A robot's cables rise through the middle of its base joint and must be kept apart from the greased gears there. The part that does this stands in the iron base, in a 66 mm H7 bore with a shoulder at the bottom; heights count from that shoulder. A gear unit's face closes the bore at 10 mm, and a 66 × 2 mm O-ring lies round the part just under it. From 48 to 131 mm a 58 mm bore spins round it at up to 1130 rpm. A 55 × 72 × 8 mm lip seal in the turret, its lip at about 135 mm, turns on it at 185°/s. A rubber grommet begins at 141.5 mm. The cables need a clear way of 43 mm. Yearly need: 400.

Two neighbours settle the outside: the lip seal wants 55 mm, and that leaves 1.5 mm all round inside the spinning 58 mm bore. A bore of 49 mm gives the cables their way and leaves a 3 mm wall.

I turn it from C45 hollow bar with a 45 mm bore and bore that out to 49 mm, which isn't a stock size. The lip slides at only 0.09 m/s (185°/s at 27.5 mm radius), so the track can do without hardening. It must be plunge-ground to Ra 0.2 to 0.8 µm, though: turning leaves a fine thread, which carries grease past the lip in one direction.

The foot is a flange that ends just under the gear unit's face, so the O-ring has a wall to lie against. At the full 10 mm it would have no room for error: a flange that comes out a few hundredths proud holds the gear unit off its seat. So the flange is 9.9 ± 0.05 mm high, and I ask the base's designer for a seat 10 to 10.1 mm deep; the flange then stays 0.05 to 0.25 mm below the face. It is 0.08 mm over the 66 mm bore and presses in. Steel in iron keeps that fit as the joint warms.

The tube is 140 mm long: about 5 mm past the lip and 1.5 mm short of the grommet. Chamfers of 0.8 mm spare the cables, but are too small to lead the seal on: one on the top outer edge would bring the end down to 53.4 mm, where a 55 mm lip wants about 51.3 mm, and the lip may fold or tear as the turret comes down. So that edge is a cone at 30° to the axis, 1.85 mm deep and 3.2 mm long, with a 1 mm radius where it meets the track. The radius begins at 136.5 mm, clear of the lip. The cone leaves a rim only 0.35 mm wide, so the tube is pressed in by its flange, not by its end.

The part in CadQuery (millimetres):

```python
"""J1 cable tube."""

import cadquery as cq

J1_FACE = 199
J1_TUBE, J1_TUBE_BORE, J1_TUBE_FLANGE, J1_TUBE_Z, J1_TUBE_TOP = 55, 49, 66, J1_FACE - 10, 329
PRESS = 0.08
FLANGE_SUNK = 0.1  # the flange ends below the gear unit's face; its height is held to 0.05 either way
CONE_DEEP, CONE_LONG, CONE_ROUND = 1.85, 3.2, 1  # 30 degrees to the axis, down to 51.3 for the lip
CONE_FROM = J1_TUBE_TOP - J1_TUBE_Z - CONE_LONG
EDGE = 0.8

top = J1_TUBE_TOP - J1_TUBE_Z
flange_top = J1_FACE - J1_TUBE_Z - FLANGE_SUNK
flange, tube, bore = (J1_TUBE_FLANGE + PRESS) / 2, J1_TUBE / 2, J1_TUBE_BORE / 2

result = (
    cq.Workplane("XZ")
    .polyline([
        (bore + EDGE, 0),
        (flange - EDGE, 0),
        (flange, EDGE),
        (flange, flange_top - EDGE),
        (flange - EDGE, flange_top),
        (tube, flange_top),
        # a cone on the tube's top outer edge, which leads a lip seal on
        (tube, CONE_FROM),
        (tube - CONE_DEEP, top),
        (bore + EDGE, top),
        (bore, top - EDGE),
        (bore, EDGE),
    ])
    .close()
    .revolve(360, (0, 0, 0), (0, 1, 0))
    .edges()
    .filter(lambda e: abs(e.Center().z - CONE_FROM) < 0.1)
    .fillet(CONE_ROUND)  # where the cone meets the track
)
```
